When a robot arm has trapped something, the crew frees its brakes by hand, one button for each of four axes. This panel carries the buttons in a window of the robot's frame.

The window is 160 × 54 mm with fully round ends. A rubber edge seal round the panel stands 5 mm beyond its edge and should be squeezed by 1. Two M4 pillars behind the panel, 132 mm apart on the window's long centreline, hold it. The buttons have 16 mm threaded bodies and nuts 18 across flats. A circuit board hangs behind on two M4 spacers, 106 apart on the same line, and must come out with the panel. Bonded sealing washers, 7.2 mm across, lie under the heads of all four M4 screws.

Expect hard thumbs, gloves and hosing; the case behind is IP67. 1,500 a year.

The seal's 5 mm, squeezed by 1, leaves a gap of 4 mm all round. That makes the panel 152 × 46 mm, with the window's round ends, so the seal runs evenly with no corner to lift.

It is a flat piece of 2 mm S235, lasered in one cut and powder-coated. A common U-section edge seal grips that thickness, and there is nothing to fold.

Four 16.4 mm holes stand at 24 mm pitch. The powder takes 0.12 to 0.2 mm off a hole, so a 16 mm body keeps 0.2 to 0.28 mm of play; in a 16.2 mm hole it would keep 0.08 mm at most and might jam. The nuts measure 20.8 mm over their corners, so 3.2 mm stays between them. The outer buttons are then 36 mm from the middle, which leaves room for the board's spacers at 53 and the pillars at 66.

Without a mark nothing tells the four buttons apart, and the wrong one can drop the arm on whoever it has trapped. So the axis numbers, 1 to 4 from the left, are printed 7 mm high on the coating, each above its hole, in a two-part ink that stands gloves and hosing. Between the button's 18 mm head and the seal's 3 mm lip, 11 mm are free there, which leaves 2 mm above and below a number. The board also fits turned end for end, and button 1 would then free axis 4: its designer is asked to print the same numbers beside the buttons' solder pads.

All four screw holes are 4.5 mm and lie on the centreline. Two screws release the panel; the other two keep the board attached to it, so the whole unit comes out together.

The model, in FreeCAD:

```python
"""Release panel."""

import FreeCAD as App
import Part
from FreeCAD import Vector

CLEAR = {3: 3.4, 4: 4.5, 5: 5.5, 6: 6.6, 8: 9, 10: 11, 12: 13.5, 16: 17.5, 24: 28}
PANEL = (152, 46, 2)
PANEL_HOLES = 132
BUTTON_PITCH = 24
RELEASE_HOLES = 106
BUTTON = 16
PANEL_SPOTS = [(-PANEL_HOLES / 2, 0), (PANEL_HOLES / 2, 0)]
# Axis numbers 1 to 4, from the left, are printed above the buttons after coating: on the face at z = 2, 7 high, with their middles at y = 14.5
BUTTON_SPOTS = [((k - 1.5) * BUTTON_PITCH, 0) for k in range(4)]
RELEASE_SPOTS = [(-RELEASE_HOLES / 2, 0), (RELEASE_HOLES / 2, 0)]

length, width, thickness = PANEL
r = width / 2
x = length / 2 - r
outline = Part.Wire([
    Part.LineSegment(Vector(-x, -r, 0), Vector(x, -r, 0)).toShape(),
    Part.Arc(Vector(x, -r, 0), Vector(x + r, 0, 0), Vector(x, r, 0)).toShape(),
    Part.LineSegment(Vector(x, r, 0), Vector(-x, r, 0)).toShape(),
    Part.Arc(Vector(-x, r, 0), Vector(-x - r, 0, 0), Vector(-x, -r, 0)).toShape(),
])
panel = Part.Face(outline).extrude(Vector(0, 0, thickness))

holes = [
    Part.makeCylinder((BUTTON + 0.4) / 2, thickness + 2, Vector(px, py, -1))  # the powder takes up to 0.2 of this play
    for px, py in BUTTON_SPOTS
]
holes += [
    Part.makeCylinder(CLEAR[4] / 2, thickness + 2, Vector(px, py, -1))
    for px, py in PANEL_SPOTS + RELEASE_SPOTS
]

result = panel.cut(holes)
Part.show(result)
```
